This plate tops a robot's steel pedestal and carries the arm. Datum: the arm's vertical axis at the plate's top face, angles from +x, y lengthwise.

- Arm foot, Ø245: six M10 screws on a 210 mm circle from 40°, and two 8 mm dowels on that circle at 70° and 190°. A cable with an M23 plug comes up the axis.
- The arm tilts it with 680 N m at full reach, and with up to 1200 N m when the shoulder's brake stops it.
- Two Ø100 aerials with M16 studs stand at y = ±255.
- Below is an 8 mm steel deck, its top at z = -25. It may be tapped anywhere clear of a central Ø150 hole, Ø30 holes at y = ±255, and 200 x 80 mm windows at y = ±170.
- A 12 x 9 mm light strip lies on the deck's edge and must show all round.
- Pedestal outline: 330 x 670 mm, corners cut by 62 mm at -x and 30 mm at +x.

Yearly need: 1500.

The foot needs a flat, thick seat with good threads, and the light strip needs a rebate under an overhang. Both come from one 25 mm plate of 6061-T6, milled in outline and then painted. The upper 15 mm has the pedestal's full outline; the lower 10 mm is set in by 12 mm and leaves the strip's place.

When the brake stops the arm, its moment pulls the foot's worst screw with 2 x 1200 / (6 x 0.105) = 3.8 kN, which M10 threads through 25 mm of aluminium hold easily.

Ten M8 screws from above hold the plate to the deck. Six stand on the 210 mm circle, 15° from the foot's screws, and four at x = ±32, y = ±255. Counterbores 9 mm deep sink their heads, so the foot and the aerials cover them all. The dowel holes go right through, so one pair of dowels can locate foot, plate and deck. A Ø60 hole passes the plug.

CAD program (CadQuery, mm):

```python
"""Top plate. z = 0 is the pedestal's underside; the plate's top face, the brief's datum, lies at z = 250."""

import math
import cadquery as cq

PIN_FIT = 0.02
CLEAR = {2: 2.4, 2.5: 2.9, 3: 3.4, 4: 4.5, 5: 5.5, 6: 6.6, 8: 9.0, 10: 11.0}
SINK = {2.5: 5, 3: 6.2, 4: 8, 5: 9.5, 6: 11, 8: 14.5, 10: 18}  # counterbores
FOOT_PCD, FOOT_BOLTS, FOOT_FIRST = 210, 6, 40
FOOT_DOWELS = (30, 150)  # from the first bolt; not opposite, so that the foot goes on one way only
PEDESTAL_H, HALF_W, HALF_L = 250, 165, 335
STOP_CORNER, PLAIN_CORNER = 62, 30
TOP_T = 15
LIGHT = (12, 10)
TOP_EDGE = 1.5
AERIAL_Y = 255


def polar(r, angle):
    return (r * math.cos(math.radians(angle)), r * math.sin(math.radians(angle)))


def plan(inset=0):
    """The pedestal's outline, with the large corners at -x."""
    w, l, less = HALF_W - inset, HALF_L - inset, inset * (2 - math.sqrt(2))
    a, b = STOP_CORNER - less, PLAIN_CORNER - less
    left = [(a - w, l), (-w, l - a), (-w, a - l), (a - w, -l)]
    return [(w - b, -l), (w, b - l), (w, l - b), (w - b, l), *left]


def slab(z, height, inset=0):
    return cq.Workplane("XY", origin=(0, 0, z)).polyline(plan(inset)).close().extrude(height).edges("|Z").fillet(6)


DECK_SCREWS = [*[polar(FOOT_PCD / 2, FOOT_FIRST + 15 + 360 * k / FOOT_BOLTS) for k in range(FOOT_BOLTS)], *[(x, k * AERIAL_Y) for x in (-32, 32) for k in (-1, 1)]]
CABLE_HOLE = 60
TOP_Z = PEDESTAL_H - TOP_T - LIGHT[1]
AERIAL_PLACES = [(0, y * AERIAL_Y) for y in (-1, 1)]

plate = slab(PEDESTAL_H - TOP_T, TOP_T).faces(">Z").edges().chamfer(TOP_EDGE)
plate = plate.union(slab(TOP_Z, LIGHT[1], LIGHT[0]))

result = (
    plate.faces(">Z")
    .workplane(origin=(0, 0, PEDESTAL_H))
    .hole(CABLE_HOLE)
    .polarArray(FOOT_PCD / 2, FOOT_FIRST, 360, FOOT_BOLTS)
    .hole(10)
    .pushPoints([polar(FOOT_PCD / 2, FOOT_FIRST + angle) for angle in FOOT_DOWELS])
    .hole(8 - PIN_FIT)
    .pushPoints(AERIAL_PLACES)
    .hole(16)
    .pushPoints(DECK_SCREWS)
    .cboreHole(CLEAR[8], SINK[8], 9)
)
```
